Please design the bracket between a robot's tool flange and a laser cladding head. Measure from the flange's axis. The flange has a 31.5 H7 recess 6 mm deep, four M6 threads on a 50 mm circle at 45°, and a 6 mm dowel 25 mm below the axis that stands out 6.5 mm. The head hangs on two blocks, 70 mm wide and 40 mm high, centred 65 mm above and below. Each has two M6 threads at 26 mm to either side; the lower one also has two 4 mm dowels at 14 mm. Between the blocks runs a tube that passes 2 mm in front of the plane of their rear faces. A set screw in the lower block's back, 81 mm below the axis, must be reachable with a 2 mm key. A hose holder with an M8 stud goes on the left side, as seen from the flange, 15 mm up. Worst moment 82 N m. 200 a year.

A flat plate, 70 × 170 × 16 mm, covers both blocks from edge to edge. It is milled from 6061 aluminium, to spare the wrist weight, in three set-ups: front, flange side, and the edge with the holder's thread.

The flange screws are the crux, because the tube passes 2 mm in front of the plate. Their heads go into 11 mm counterbores 9 mm deep, which puts the 6 mm heads 3 mm below the surface. Seven millimetres stay under them. Across two counterbores 48 mm of width remains: 82,000 / (48 × 16² / 6) = 40 MPa, low for this alloy.

A 4 mm high spigot, 31.46 mm across, centres the plate in the recess. The flange dowel then only sets the angle, so its hole is 0.1 mm over. The lower block is placed by its two dowels alone, so those holes are just 0.03 mm over.

The block screws come through from the flange side. A 5 mm hole lets the key through to the set screw. The 16 mm edge takes the holder's M8 thread. Its drill hole, 14 mm deep, runs 2 mm into a counterbore and undercuts an eighth of that screw head's seat; the other 39 mm² carry the head only at a reduced torque. At the 17 N m usual for class 12.9 the screw pulls with 16 kN: 16,000 / 39 = 410 MPa, beyond the 275 MPa at which 6061-T6 yields. So the four flange screws are tightened to 8 N m, which gives about 6.7 kN and 6,700 / 39 = 170 MPa. The worst moment pulls at each screw with only 82,000 / (4 × 17.7) = 1,160 N.

The part in CadQuery (millimetres):

```python
"""Head bracket, from the middle of the flange's face: x points left as seen from the flange, y up and z toward the head."""

import math
import cadquery as cq


def circle(pcd, count, start=0.0):
    return [(pcd / 2 * math.cos(a), pcd / 2 * math.sin(a)) for a in (math.radians(start + 360 * k / count) for k in range(count))]


# ISO 4762 class 12.9, set with a threadlocker that also seals; clearance holes ISO 273
METRIC = {6: dict(pitch=1, clear=6.6, head=10), 8: dict(pitch=1.25, clear=9, head=13)}
CENTRE = [(0, 0)]
PLAY = 0.04
LEAD = 0.5
PIN_D = 4
DOWEL_SLIP, PAIR_SLIP = 0.1, 0.03  # a hole that slips onto a dowel is reamed this much over: beside a pilot, and in a pair
# grip: from the head to the tapped face
HOLDER_STUD = dict(points=CENTRE, m=8, length=10, grip=0)
SPIGOT_H = 4
TOOL_SCREWS = dict(points=circle(50, 4, 45), m=6, length=16, grip=7)
TOOL_DOWEL = [(0, -25)]
TOOL_DOWEL_D = 6
TOOL_RECESS = 31.5
BRACKET_T, BRACKET_Z, BLOCK, BLOCK_H = 16, (-85, 85), 70, 40
BLOCK_Z = (BRACKET_Z[0] + BLOCK_H / 2, BRACKET_Z[1] - BLOCK_H / 2)
BLOCK_SCREWS, BLOCK_DOWELS = dict(points=[(-26, 0), (26, 0)], m=6, length=25, grip=BRACKET_T), [(-14, 0), (14, 0)]
BRACKET_STUD = (BLOCK / 2, 15, BRACKET_T / 2)
NOZZLE_SEAT_DEPTH = 8
KEY_HOLE = 5


def clear_d(screws):
    return METRIC[screws["m"]]["clear"]


def spot_d(screws):
    return math.ceil(METRIC[screws["m"]]["head"] + 1)


def thread_depths(screws):
    """How deep a blind hole is tapped and drilled."""
    lead = 1.5 * METRIC[screws["m"]]["pitch"]
    thread = math.ceil(screws["length"] - screws["grip"] + lead)
    return thread, math.ceil(thread + lead)


def tap_drill(m):
    return round(m - METRIC[m]["pitch"] + 0.001, 1)


BRACKET_SCREWS = dict(BLOCK_SCREWS, points=[(x, z) for x, _ in BLOCK_SCREWS["points"] for z in BLOCK_Z])
BRACKET_DOWELS, BRACKET_KEY_HOLE = [(x, BLOCK_Z[0]) for x, _ in BLOCK_DOWELS], [(0, BRACKET_Z[0] + NOZZLE_SEAT_DEPTH / 2)]

r = (TOOL_RECESS - PLAY) / 2
spigot = cq.Workplane("XY").circle(r).extrude(-SPIGOT_H).faces("<Z").chamfer(LEAD)
thread, hole = thread_depths(HOLDER_STUD)

bracket = (
    cq.Workplane("XY")
    .center(0, sum(BRACKET_Z) / 2)
    .rect(BLOCK, BRACKET_Z[1] - BRACKET_Z[0])
    .extrude(BRACKET_T)
    .union(spigot)
    .faces(">Z").workplane(origin=(0, 0, BRACKET_T))
    .pushPoints(TOOL_SCREWS["points"])
    .cboreHole(clear_d(TOOL_SCREWS), spot_d(TOOL_SCREWS), BRACKET_T - TOOL_SCREWS["grip"])
    .pushPoints(TOOL_DOWEL).hole(TOOL_DOWEL_D + DOWEL_SLIP)
    .pushPoints(BRACKET_SCREWS["points"]).hole(clear_d(BRACKET_SCREWS))
    .pushPoints(BRACKET_DOWELS).hole(PIN_D + PAIR_SLIP)
    .pushPoints(BRACKET_KEY_HOLE).hole(KEY_HOLE)
    .faces(">X").workplane(origin=BRACKET_STUD)
    .pushPoints(HOLDER_STUD["points"]).hole(HOLDER_STUD["m"], thread)
    .pushPoints(HOLDER_STUD["points"]).hole(tap_drill(HOLDER_STUD["m"]), hole)
)

result = bracket
```
